- A door for the battery bay in the side of a rental duct robot, opened by hand many times a day.
- Datum: hinge axis, at the middle of the door's length.
- Opening in the cover: 144 mm long, from 4.5 mm below the axis to 56.5 mm above it. The cover is 3 mm thick, with the axis at half its thickness.
- Hinge: two pins of 1.5 mm, one at each end, reaching up to 7 mm into the door.
- The bay has two 5 x 2 mm magnets, flush with the cover's inner face, 67.5 mm either side of the middle and 50.5 mm above the axis.
- It must swing open by 100°, with no tool and no loose piece.
- Dust, gloves, rough handling. 300 a year.

The door should lie flush and open without a latch that can break. I mill it from 3 mm 6061, as thick as the cover, and anodise it black. A 0.4 mm gap all round gives 143.2 x 60.2 mm.

A 5 x 2 mm magnet sits behind each upper corner, opposite the one in the bay. Its seat is 2 mm deep, so 1 mm of metal hides it and the outside stays smooth.

Two notches in the upper edge, 20 mm long and 2.2 mm deep, let a fingernail pull the door open. With the gap they are only 2.6 mm high, so a gloved finger can't get behind the edge. For gloves I glue a fabric pull ribbon, 10 mm wide and 0.5 mm thick, to the inner face over 15 mm below one notch. It stands 20 mm out through the notch, for finger and thumb to grip, and takes only 0.5 of the 2.6 mm there, so the door still closes flush. I deburr the notch first, so that its edge doesn't fray the ribbon. The ribbon is the one thing that stands out from the door, so it is a single soft tail and not a loop, which would catch more easily in a duct.

The hinge holes are 1.6 mm across and drilled 7.3 mm into the ends, so neither pin reaches the bottom of its hole. They leave only 0.7 mm of metal on either side. That is the weak place if someone leans on the open door, but a thicker plate would stand out from the cover.

CAD program (FreeCAD, mm):

```python
"""Hatch. The hinge is the x axis, and the outside looks to +y."""

import math
import FreeCAD as App
import Part
from FreeCAD import Vector

SIDES = (-1, 1)
DRILL_POINT = 118
COVER_T = 3
HATCH_L = 144
HATCH_Z0 = 8
HATCH_Z1 = 69
HATCH_R = 4
HATCH_GAP = 0.4
HINGE_Z = 12.5
NOTCH_X, NOTCH_L, NOTCH_DEPTH = 38.5, 20, 2.2
CATCH_X, CATCH_Z = 67.5, 63


def shape(corners, y):
    """A face across y from its corners (x, z, r); the third number rounds that corner."""
    points = [Vector(x, y, z) for x, z, r in corners]
    arcs = []
    for i, (x, z, r) in enumerate(corners):
        here = points[i]
        to_before = (points[i - 1] - here).normalize()
        to_after = (points[(i + 1) % len(points)] - here).normalize()
        half_angle = to_before.getAngle(to_after) / 2
        length = r / math.tan(half_angle)
        middle = (to_before + to_after).normalize() * (r / math.sin(half_angle) - r)
        arcs.append((here + to_before * length, here + middle, here + to_after * length))
    edges = []
    for i, arc in enumerate(arcs):
        edges.append(Part.Arc(*arc).toShape())
        edges.append(Part.LineSegment(arc[2], arcs[(i + 1) % len(arcs)][0]).toShape())
    return Part.Face(Part.Wire(edges))


def drill(point, way, d, depth):
    """A drilled hole with its point, from point along way."""
    tip = d / 2 / math.tan(math.radians(DRILL_POINT / 2))
    hole = Part.makeCylinder(d / 2, depth, point, way)
    return hole.fuse(Part.makeCone(d / 2, 0, tip, point + way * depth, way))


half, z0, z1 = HATCH_L / 2 - HATCH_GAP, HATCH_Z0 + HATCH_GAP - HINGE_Z, HATCH_Z1 - HATCH_GAP - HINGE_Z
# The notches are for a fingernail; the pull ribbon for gloves is glued on inside, and comes out through one of them
notch = lambda x: [(x + NOTCH_L / 2, z1, 4), (x + NOTCH_L / 4, z1 - NOTCH_DEPTH, 8), (x - NOTCH_L / 4, z1 - NOTCH_DEPTH, 8), (x - NOTCH_L / 2, z1, 4)]
profile = shape([(-half, z0, 0.5), (half, z0, 0.5), (half, z1, HATCH_R - HATCH_GAP), *notch(NOTCH_X), *notch(-NOTCH_X), (-half, z1, HATCH_R - HATCH_GAP)], -COVER_T / 2)
hatch = profile.extrude(Vector(0, COVER_T, 0))
for s in SIDES:
    hatch = hatch.cut(Part.makeCylinder(5.1 / 2, 2, Vector(s * CATCH_X, -COVER_T / 2, CATCH_Z - HINGE_Z), Vector(0, 1, 0)))
    hatch = hatch.cut(drill(Vector(s * half, 0, 0), Vector(-s, 0, 0), 1.6, 7.3))

result = hatch
Part.show(result)
```
